Sixty times a year we need the piece that fastens the supply lead to the lower end of a 350 W mercury arc lamp and helps to keep that end below 200 °C. The lamp ends in an M5 stud, which stands 8 mm out of the lead's round 10 mm lug; take the lug's lower face as the datum. The arc burns 56 mm above it, and the lamp's 13 mm base, which begins 35 mm below the arc, casts the only shadow from direct light. Reflected light stays more than 18 mm from the axis down to 20 mm below the datum. The piece carries 6 A, sits in a gentle flow of nitrogen, and is put on and taken off by hand at each lamp change.

Fastening, current and cooling can share one piece: a finned nut. Brass C360 conducts well and turns and threads easily; nickel plating protects it in the heat.

The M5 thread runs right through the 17 mm length, and the stud fills 8 mm of it. The core is 9 mm across, which leaves 2 mm of wall round the thread and a flat face to clamp the lug.

Three fins, 20 mm across and 2 mm thick, stand 3 mm apart. They raise the outer surface to about 2,200 mm², against 480 mm² for a plain 9 mm nut of the same length, and give the fingers a grip.

The fins must not take light from the wafer. The first begins 61 mm below the arc, where the base's shadow has a radius of 6.5 × 61/35 = 11.3 mm, so their 10 mm radius stays inside it. The base temperature remains to be tested.

The model, in FreeCAD:

```python
"""Anode cooler. A finned nut, turned by hand, that clamps the lead's lug. It hangs in the lamp's own shadow.
z = 0 is the lug's lower face, and z points down, away from the arc."""

import FreeCAD as App
import Part
from FreeCAD import Vector

COOLER_D = 20
COOLER_CORE = 9
COOLER_FINS = (5, 10, 15)

height = COOLER_FINS[-1] + 2
core = Part.makeCylinder(COOLER_CORE / 2, height)
fins = [Part.makeCylinder(COOLER_D / 2, 2, Vector(0, 0, z)) for z in COOLER_FINS]
bore = Part.makeCylinder(5 / 2, height)

cooler = core.multiFuse(fins).cut(bore).removeSplitter()

result = cooler
Part.show(result)
```
